Heights are from the mounting plane, radii from the centre line.

- Job: cylinder and frame of a three-jaw gripper, arms 120° apart.
- Below: a cap meets it at 8, with a 42.96 spigot up to 11.5. The 42.5 piston is 9.3 high and travels 8.
- Rod: 13.96, in a 16 x 5 bush, with a 19 x 4 seal above it.
- Levers: 8 thick, on 6 m6 x 45 pins at radius 21, height 46.5. They enter from the arm tips.
- Covers: 16 wide and 3 thick, one over the lever slot at each arm tip. They sit at radius 29.5, from height 27 to 55.5, each on one M4 screw at height 35.
- Jaw channels: 28.96 wide, seated at 56. Clamping gibs lie at 67.5.
- Mounting on radius 27: M5 screws from above, midway between arms; M6 threads from below, 12° beside each arm.
- Air: M5 side fittings, and cap drillings at radius 26.
- Loads: 12 bar; 2.4 kN on one pivot; 0.9 kN lifting a gib.
- 5 to 60 °C, coolant and chips; must rinse clean. Keep it light.
- 500 a year.

Light weight and sliding seals point to 6061-T6, turned from a slug, milled, and hard anodised with a polished bore.

The bore is 43 mm. It leaves 27 − 3 − 21.5 = 2.5 mm beside the M6 threads, where 12 bar gives 1.2 × 21.5 / 2.5 = 10 MPa. Bore, bush seat and seal groove are turned in one body, so the rod and piston share an axis.

Each lobe is 45 mm wide with an 8.2 mm slot for the lever. That leaves 18.4 mm of wall on each side of the pivot pin, and 2,400 / (6 × 36.8) = 11 MPa under it. The bores are reamed 5.98 mm, so the press fit alone holds the pin, also at 60 °C.

The rod's chamber and the lever slots have one floor at 38.5 mm, which ends at the covers' seats in the lobe tips. The covers close it in use, so they must come off for rinsing; then water runs out. Grooves 9 mm across in the valleys let the M5 heads down to a ledge at 40.7 mm.

CAD program (build123d, mm):

```python
"""Housing."""

import math
from build123d import *

LOBES = (-30, 90, 210)
VALLEYS = (30, 150, 270)
BODY_D = 65
CAP_H = 8
HEAD_D = 88
HEAD_Z = 41
TOP_Z = 67.5
LOBE_W = 45
EDGE = 0.3
LEAD = 0.5  # lead-in chamfers
LEDGE_Z = HEAD_Z - EDGE  # floor of the valleys: the mounting screws' heads bear here
VALLEY_D = 9  # room for an ISO 4762 M5 head
BAY_W = 16.5  # bay in each lobe's tip for a switch that looks up at the jaw; it runs on down as the cover's seat
BAY_X = 29.5
BRACKET_Y = 15  # M5 threads in the lobes' tips, for sensor brackets or side mounting
BRACKET_X = 41.5  # root of their countersinks
BRACKET_DEPTH = 8
BOLT_R = 27  # pitch circle 54: M5 screws from above through the valleys (ISO 273 medium), or M6 from below
HOLE_SHIFT = 12  # the M6 threads and the cap's screws lie so many degrees to either side of a lobe
MOUNTS = tuple(angle + HOLE_SHIFT for angle in LOBES)
CAP_SCREWS = tuple(angle - HOLE_SHIFT for angle in LOBES)
MOUNT_THREAD = 12
BORE_D = 43  # H7, fine-bored, hard anodised and polished to Ra 0.4
STROKE = 8
BORE_LEAD = 0.9
SPIGOT_Z = 11.5  # the piston lands here with the jaws closed
CAP_SCREW_THREAD = 10
CAP_DOWEL_AT = 240
PISTON_LAND = 1.1
STRIP = (2.5, 1.55)  # ISO 10766 guide strip: wide, deep; with one jaw alone on the work it bears 5 MPa at 6 bar
STRIP_GROOVE = (BORE_D - 2 * STRIP[1], PISTON_LAND, STRIP[0] + 0.1)  # root diameter, from the piston's underside, wide
SEAL_GROOVE = (38.4, 2 * PISTON_LAND + STRIP_GROOVE[2], 3.1)
PISTON_RIM = SEAL_GROOVE[1] + SEAL_GROOVE[2] + PISTON_LAND
PISTON_STOP = (17, 23, 0.3)  # ring that lands on the roof, clear of the bush: inside, outside, high
PISTON_H = PISTON_RIM + PISTON_STOP[2]
ROOF_Z = SPIGOT_Z + PISTON_H + STROKE  # the piston lands here with the jaws open
ROD_D = 14  # the rod's nominal diameter
BUSH = (ROD_D, 16, 5)  # bore, outside, long
BUSH_STOP = (14.6, 0.7)  # shoulder between bush and seal: bore, high
ROD_SEAL = (ROD_D, 19, 4)  # seal with a wiper lip: inside, outside, high
GLAND_Z = ROOF_Z + BUSH[2] + BUSH_STOP[1]
GLAND_W = 3
GLAND_LIP = (16.4, 1)  # holds the seal down: bore, high
CHAMBER_D = 19
CHAMBER_Z = GLAND_Z + GLAND_W + GLAND_LIP[1]  # one floor with the lever slots: it washes out through the three covers' seats
PORTS = {"open": (120, 18), "close": (60, 32.5)}  # M5 side ports: bearing, height
PORT_FACE_D = 9
PORT_FACE_R = 32
PORT_THREAD = 4.5
AIRWAY_D = 2.5
AIRWAY_R = 26  # the M3 direct ports in the base lie under these drillings
ROOF_HOLE_R = 16.5
ROOF_HOLE_D = 2.8
ROOF_WAY = PORT_FACE_R - ROOF_HOLE_R + 1.5
AIRWAY_SEAT = (5.1, 0.75)
PIVOT_X = 21
PIVOT_Z = 46.5
PIVOT_D = 6
LEVER_SLOT_W = 8.2
GUIDE_W = 29
GUIDE_Z = 56
GUIDE_SCREW = (26.5, 8.3)
GUIDE_THREAD = 6.5
GIB_SCREW_X = (22.5, 34.5)
GIB_SCREW_Y = 19
GIB_THREAD = 9
GIB_DOWEL_R = 20
DOWEL_D = 3
DOWEL_DEPTH = 5
PRESS = 0.01  # a locating dowel's hole is reamed so much under size
PIVOT_BORE = PIVOT_D - 0.02  # reamed to P7: only this fit holds a pivot pin, also in a warm housing
COVER_SCREW_Z = 35
COVER_THREAD = 8.5
PITCH = {3: 0.5, 4: 0.7, 5: 0.8, 6: 1}
CLEAR = {3: 3.4, 4: 4.5, 5: 5.5, 6: 6.6}
RUN_OUT = 2.5  # pitches of core hole under a blind thread
REAM_RUN_OUT = 0.7
POINT = 140  # drill point
MIN = (Align.CENTER, Align.CENTER, Align.MIN)
MAX = (Align.CENTER, Align.CENTER, Align.MAX)
FROM_X = (Align.MIN, Align.CENTER)


def polar(r, angle, z=0):
    return (r * math.cos(math.radians(angle)), r * math.sin(math.radians(angle)), z)


def turned(outline):
    """A solid of revolution about z from (radius, z) points."""
    with BuildPart() as body:
        with BuildSketch(Plane.XZ):
            with BuildLine():
                Polyline(*outline, close=True)
            make_face()
        revolve(axis=Axis.Z)
    return body.part


def core_depth(d, depth):
    return depth + RUN_OUT * PITCH[d]


def drilled(d, depth):
    """A blind hole down from z = 0, with the drill's point."""
    point = d / 2 / math.tan(math.radians(POINT / 2))
    return turned([(0, 0), (d / 2, 0), (d / 2, -depth), (0, -depth - point)])


def tapped(d, depth):
    return drilled(d - PITCH[d], core_depth(d, depth)) + turned([(0, 0), (d / 2, 0), (d / 2, -depth), (0, -depth)])


def reamed(d, depth):
    return drilled(round(d - 0.2, 1), depth + REAM_RUN_OUT) + turned([(0, 0), (d / 2 + EDGE, 0), (d / 2, -EDGE), (d / 2, -depth), (0, -depth)])


def mouth(d, lead=EDGE):
    """The chamfer of a hole that runs down from z = 0."""
    return turned([(0, 0), (d / 2 + lead, 0), (d / 2, -lead), (0, -lead)])


def from_below(r, angle, z):
    return Pos(*polar(r, angle, z)) * Rot(180, 0, 0)


def from_outside(angle, x, y, z):
    return Rot(0, 0, angle) * Pos(x, y, z) * Rot(0, 90, 0)


r, head, bore = BODY_D / 2, HEAD_D / 2, BORE_D / 2
bush_r, stop_r, gland_r, lip_r, chamber = (d / 2 for d in (BUSH[1], BUSH_STOP[0], ROD_SEAL[1], GLAND_LIP[0], CHAMBER_D))
stop_z, lip_z = ROOF_Z + BUSH[2], GLAND_Z + GLAND_W
with BuildPart() as valleys:
    with BuildSketch(Plane.XY.offset(LEDGE_Z)):
        Circle(head + 1)
        with PolarLocations(0, 3, LOBES[0]):
            Rectangle(HEAD_D, LOBE_W, align=FROM_X, mode=Mode.SUBTRACT)
        with PolarLocations(BOLT_R, 3, VALLEYS[0]):
            Circle(VALLEY_D / 2)
    extrude(amount=TOP_Z)
with BuildPart() as housing:
    # turned blank: cylinder bore, bush seat, gland and the chamber for the rod's head
    add(turned([
        (bore + BORE_LEAD / 2, CAP_H), (r - EDGE, CAP_H), (r, CAP_H + EDGE), (r, HEAD_Z), (head - EDGE, HEAD_Z), (head, HEAD_Z + EDGE),
        (head, TOP_Z - EDGE), (head - EDGE, TOP_Z), (chamber + EDGE, TOP_Z), (chamber + EDGE, GUIDE_Z), (chamber, GUIDE_Z - EDGE),
        (chamber, CHAMBER_Z), (lip_r + EDGE, CHAMBER_Z), (lip_r, CHAMBER_Z - EDGE), (lip_r, lip_z), (gland_r, lip_z), (gland_r, GLAND_Z),
        (stop_r, GLAND_Z), (stop_r, stop_z), (bush_r, stop_z), (bush_r, ROOF_Z + EDGE), (bush_r + EDGE, ROOF_Z), (bore, ROOF_Z),
        (bore, CAP_H + BORE_LEAD)]))
    add(valleys.part, mode=Mode.SUBTRACT)
    # seats of the guides, lever slots under them
    for z, width in ((GUIDE_Z, GUIDE_W), (CHAMBER_Z, LEVER_SLOT_W)):
        with BuildSketch(Plane.XY.offset(z)):
            with PolarLocations(0, 3, LOBES[0]):
                Rectangle(HEAD_D, width, align=FROM_X)
        extrude(amount=TOP_Z, mode=Mode.SUBTRACT)
    # lead-ins of the seats, and the seam under the gibs along the flanks
    for width in (GUIDE_W, LOBE_W):
        with BuildPart(mode=Mode.PRIVATE) as edges:
            with BuildSketch(Plane.YZ.offset(width / 2 / math.tan(math.radians(60)))):
                with Locations((width / 2, TOP_Z), (-width / 2, TOP_Z)):
                    RegularPolygon(EDGE, 4)
            extrude(amount=head)
        with PolarLocations(0, 3, LOBES[0]):
            add(edges.part, mode=Mode.SUBTRACT)
    for angle in LOBES:
        lobe = Rot(0, 0, angle)
        # switch bay and cover seat, with the lead-in of the lever slot
        with BuildSketch(Plane(origin=polar(BAY_X, angle, COVER_SCREW_Z), x_dir=(0, 0, 1), z_dir=polar(1, angle))):
            Circle(BAY_W / 2)
            Rectangle(GUIDE_Z - COVER_SCREW_Z, BAY_W, align=FROM_X)
        extrude(amount=head, mode=Mode.SUBTRACT)
        with BuildSketch(Plane(origin=polar(BAY_X, angle, CHAMBER_Z - LEAD), x_dir=(0, 0, 1), z_dir=polar(-1, angle))):
            RectangleRounded(TOP_Z - CHAMBER_Z, LEVER_SLOT_W + 2 * LEAD, 2 * LEAD, align=FROM_X)
        extrude(amount=LEAD, taper=45, mode=Mode.SUBTRACT)
        with Locations(from_outside(angle, BAY_X, 0, COVER_SCREW_Z)):
            add(tapped(4, COVER_THREAD), mode=Mode.SUBTRACT)
        for side in (1, -1):
            with Locations(from_outside(angle, BRACKET_X, side * BRACKET_Y, PIVOT_Z)):
                add(tapped(5, BRACKET_DEPTH), mode=Mode.SUBTRACT)
                Cone(2.5, 4, 1.5, align=MIN, mode=Mode.SUBTRACT)
            with Locations(*[lobe * Pos(x, side * GIB_SCREW_Y, TOP_Z) for x in GIB_SCREW_X]):
                add(tapped(4, GIB_THREAD), mode=Mode.SUBTRACT)
            with Locations(lobe * Pos(GUIDE_SCREW[0], side * GUIDE_SCREW[1], GUIDE_Z)):
                add(tapped(3, GUIDE_THREAD), mode=Mode.SUBTRACT)
        # pivot bore through both walls, led in at both ends
        with Locations(*[lobe * Pos(PIVOT_X, side * LOBE_W / 2, PIVOT_Z) * Rot(-90 * side, 0, 0) for side in (1, -1)]):
            Cylinder(PIVOT_BORE / 2, LOBE_W / 2, align=MAX, mode=Mode.SUBTRACT)
            add(mouth(PIVOT_BORE), mode=Mode.SUBTRACT)
    # threads in the cap's face, mounting holes and dowel holes
    for angles, d, depth in ((CAP_SCREWS, 4, CAP_SCREW_THREAD), (MOUNTS, 6, MOUNT_THREAD)):
        with Locations(*[from_below(BOLT_R, angle, CAP_H) for angle in angles]):
            add(tapped(d, depth), mode=Mode.SUBTRACT)
    for angle in VALLEYS:
        with Locations(polar(BOLT_R, angle, LEDGE_Z)):
            Cylinder(CLEAR[5] / 2, LEDGE_Z - CAP_H, align=MAX, mode=Mode.SUBTRACT)
            add(mouth(CLEAR[5]), mode=Mode.SUBTRACT)
        with Locations(polar(GIB_DOWEL_R, angle, TOP_Z)):
            add(reamed(DOWEL_D - PRESS, DOWEL_DEPTH), mode=Mode.SUBTRACT)
    with Locations(from_below(BOLT_R, CAP_DOWEL_AT, CAP_H)):
        add(reamed(DOWEL_D - PRESS, DOWEL_DEPTH), mode=Mode.SUBTRACT)
    # air ways: each M5 port joins a drilling down to the cap
    for angle, z in PORTS.values():
        with Locations(from_outside(angle, PORT_FACE_R, 0, z)):
            Cylinder(PORT_FACE_D / 2, 2, align=MIN, mode=Mode.SUBTRACT)
            add(tapped(5, PORT_THREAD), mode=Mode.SUBTRACT)
        with Locations(from_below(AIRWAY_R, angle, CAP_H)):
            Cylinder(AIRWAY_SEAT[0] / 2, AIRWAY_SEAT[1], align=MAX, mode=Mode.SUBTRACT)
            add(drilled(AIRWAY_D, z - CAP_H), mode=Mode.SUBTRACT)
    # the closing port goes on through the roof of the bore
    angle, z = PORTS["close"]
    with Locations(from_outside(angle, PORT_FACE_R, 0, z)):
        add(drilled(AIRWAY_D, ROOF_WAY), mode=Mode.SUBTRACT)
    with Locations(from_below(ROOF_HOLE_R, angle, ROOF_Z)):
        add(drilled(ROOF_HOLE_D, z - ROOF_Z), mode=Mode.SUBTRACT)

result = housing.part
```
